- Two of these stand on a press's seat plate, one each side of the cylinder, and carry its thrust into the front and rear head plates.
- Datum: ram axis at the seat plate's top face; x right, y back, z up, mm.
- Head plates: inner faces at y = ±71.35, full height.
- Thrust: 196 kN upward from the seat plate; count on 98 kN for each.
- Between them rises the barrel, 80 in diameter. Outside them lie M8 nuts at (±61, ±60) on the seat plate, 15 across corners.
- An oil pipe of 7.94 diameter runs along x at y = -48, z = 34.5, and must pass without touching.
- A pipe fitting crosses above z = 160.
- Everything here is welded up, then coated.
- Needed: 3,000 a year.

The barrel ends at x = 40 and the nuts begin at 53.5, so there are 13.5 mm for the plate and its clearances. I take 7.94 mm, centred at 46, which leaves 2 mm to the barrel and 3.5 mm to the nuts.

The plate is a short, deep beam, 142.7 mm long to butt on both head plates. If all 98 kN acted at its middle, a height of 126 mm would give 166 MPa in bending, comfortable for S355. It also stays 34 mm below the pipe fitting. 

The oil pipe gets a 14 mm hole, 3 mm clear all round, so that welding errors don't bring the two into contact. With no bends or threads it is a plain laser-cut blank, and the same piece serves both sides.

The part in FreeCAD (millimetres):

```python
"""Partition. Carries the cylinder's thrust from the seat plate into the head plates.

Drawn with the middle of its thickness at x = 0; in the press one stands at x = 46 and one at x = -46 from the ram axis.
"""

import FreeCAD as App
import Part
from FreeCAD import Vector

MEDIUM = 6.35
THICK = 7.94
HEAVY = 9.53
LEG_GAP = 130
LEG_IN = LEG_GAP / 2
LEG_OUT = LEG_IN + MEDIUM
HEAD_Z0 = 1560
NOTCH_Z = 1589
PARTITION_H = 126
PIPE_HOLE = 14
PUMP_SHELF_T = HEAVY
LINK_Y = -51
LEVER_ARM = 27
PUMP_Y = LINK_Y + LEVER_ARM
PUMP_Z = HEAD_Z0 + PUMP_SHELF_T
TANK_SIDE = -24
LOW_LEVEL = 37.5
SWAN_DROP = 16.5
SUCTION_Y, SUCTION_Z = PUMP_Y + TANK_SIDE, PUMP_Z + LOW_LEVEL + SWAN_DROP

plate = Part.makeBox(THICK, 2 * LEG_OUT, PARTITION_H, Vector(-THICK / 2, -LEG_OUT, 0))
hole = Part.makeCylinder(
    PIPE_HOLE / 2, THICK + 2, Vector(-THICK / 2 - 1, SUCTION_Y, SUCTION_Z - NOTCH_Z), Vector(1, 0, 0)
)

result = plate.cut(hole)
Part.show(result)
```
